We need a cap for the voltage test point of a 15 kV elbow. Closed, it keeps water out and earths the test contact. A lineman hooks it off with an insulated stick, and later pushes it back on.

Heights run along the cap's axis from the cable's axis. The elbow's earthed rubber collar has a 36 mm shoulder at 29 mm, then a groove 28.4 mm across up to 33.5 mm. Above that is a bead 32.4 mm across, ending at 38.5 mm. A small notch in the bead lets air out. The contact is 10 mm across with a 5 mm hole in its end, which stands at 41 mm.

The stick's hook needs a 14 mm opening. Nothing may rise above 97 mm. It works under water and from −40 to +65 °C, and 100,000 are wanted each year.

One piece of semiconductive EPDM does all three jobs: it seals, conducts and snaps. It is injected in a mould parted in the plane of the eye, with a single core for the inside.

An inner rib of 27.2 mm drops into the 28.4 mm groove and presses on its floor by 0.6 mm a side, which seals it and connects it to earth. The skirt outside the bead is only 1.8 mm thick, so it stretches over the bead in use and off the core in moulding.

In the middle hangs a pad, 8 mm across at its tip. It reaches down to 40.2 mm, so the contact at 41 mm presses it back by 0.8 mm. The pad is wider than the contact's 5 mm hole and lands on the rim.

The eye is 7 mm thick, with 7 mm of rubber beside and above a 14 mm hole. Its top is at 70 mm, well under the limit.

The model, in OpenSCAD:

```openscad
// Test cap.

$fn = 96;
eps = 0.01;

GRIP = 0.6;  // the rib presses on the groove's floor by this much a side
TEST_R = 18;
SPIGOT_Y = 38.5;
SPIGOT_R = 16.2;
SNAP_Y = 33.5;
SNAP_R = 14.2;
SNAP_FLANK = 0.5;
TERMINAL_Y = 41;
PAD_R = 5;
PAD_PRESS = 0.8;  // the cap's pad presses on the terminal
CAP_RIM_Y = 29.3;
CAP_SHOULDER_Y = 43;
CAP_CROWN_Y = 48.5;
CAP_EYE_Y = 56;
CAP_EYE_R = 14;
CAP_EYE_T = 7;
CAP_HOLE = 14;
EDGE_R = 1.2;

function both_sides(corners) = concat(corners,
    [for (i = [len(corners) - 1 : -1 : 0]) [-corners[i][0], corners[i][1], corners[i][2]]]);

function unit(v) = v / norm(v);

// Arc that rounds corner p between its neighbours a and b
function corner_arc(a, p, b, radius, inset) =
    let (u = unit(a - p), v = unit(b - p),
         turn = sign(cross(p - a, b - p)),
         half = acos(u * v) / 2,
         centre = p + unit(u + v) * radius / sin(half),
         start = atan2(turn * u[0], -turn * u[1]),
         sweep = 180 - 2 * half,
         steps = ceil(sweep * $fn / 360))
    [for (k = [0 : steps])
        let (angle = start + turn * sweep * k / steps)
        centre + (radius - turn * inset) * [cos(angle), sin(angle)]];

// Points through counterclockwise corners [x, y] or [x, y, fillet radius];
// inset moves an outline with all its corners rounded inwards
function outline(corners, inset = 0) =
    let (n = len(corners), xy = [for (c = corners) [c[0], c[1]]])
    [for (i = [0 : n - 1])
        each len(corners[i]) == 2
            ? [xy[i]]
            : corner_arc(xy[(i + n - 1) % n], xy[i], xy[(i + 1) % n], corners[i][2], inset)];

// [inset, z] up the rounded edge of a plate about the XY plane
function edge_profile(thickness, radius, steps = 8) =
    [for (side = [-1, 1], k = [0 : steps])
        let (angle = (side < 0 ? 0 : 90) + 90 * k / steps)
        [radius * (1 - sin(angle)), side * (thickness / 2 - radius) - radius * cos(angle)]];

// A plate about the XY plane, with rounded edges
module slab(corners, thickness, radius = EDGE_R) {
    edge = edge_profile(thickness, radius);
    n = len(outline(corners));
    top = (len(edge) - 1) * n;
    polyhedron(
        points = [for (e = edge) each [for (p = outline(corners, e[0])) [p[0], p[1], e[1]]]],
        faces = concat(
            [[for (i = [0 : n - 1]) i]],
            [[for (i = [n - 1 : -1 : 0]) top + i]],
            [for (j = [0 : len(edge) - 2], i = [0 : n - 1])
                [j * n + i, (j + 1) * n + i, (j + 1) * n + (i + 1) % n]],
            [for (j = [0 : len(edge) - 2], i = [0 : n - 1])
                [j * n + i, (j + 1) * n + (i + 1) % n, j * n + (i + 1) % n]]),
        convexity = 4);
}

// A hole through a slab, flared by the slab's rounded edges
module slab_hole(hole_r, thickness, radius = EDGE_R) {
    end = thickness / 2 + eps;
    rotate_extrude()
        polygon(concat(
            [[0, -end], [hole_r + radius, -end]],
            [for (e = edge_profile(thickness, radius)) [hole_r + e[0], e[1]]],
            [[hole_r + radius, end], [0, end]]));
}

module revolve_y(corners) {
    rotate([-90, 0, 0])
        rotate_extrude()
            polygon(outline(corners));
}

module cap_room() {
    // A rib seals on the groove's floor, and a pad earths the terminal
    rib = SNAP_R - GRIP;
    pad = TERMINAL_Y - PAD_PRESS;
    revolve_y([
        [0, CAP_RIM_Y - eps], [SPIGOT_R, CAP_RIM_Y - eps], [SPIGOT_R, CAP_RIM_Y],
        [rib, SNAP_Y - 1.5], [rib, SNAP_Y], [SNAP_R, SNAP_Y],
        [SPIGOT_R, SNAP_Y + SNAP_FLANK], [SPIGOT_R, pad + 1, 1.5], [PAD_R, pad + 4.5, 1],
        [PAD_R - 1, pad], [0, pad]
    ]);
}

// Eye for the stick's hook
module eye() {
    difference() {
        slab(both_sides([
            [TEST_R - 1, SPIGOT_Y, 1.5],
            [TEST_R - 1, CAP_SHOULDER_Y, 3],
            [CAP_EYE_R, CAP_CROWN_Y + 2, 15],
            [CAP_EYE_R, CAP_EYE_Y + CAP_EYE_R, CAP_EYE_R - 0.5]
        ]), CAP_EYE_T);
        translate([0, CAP_EYE_Y, 0])
            slab_hole(CAP_HOLE / 2, CAP_EYE_T);
    }
}

module cap() {
    difference() {
        union() {
            revolve_y([
                [0, CAP_RIM_Y], [TEST_R, CAP_RIM_Y, 0.6], [TEST_R, CAP_SHOULDER_Y, 1.5],
                [1.5, CAP_CROWN_Y], [0, CAP_CROWN_Y]
            ]);
            eye();
        }
        cap_room();
    }
}

cap();
```
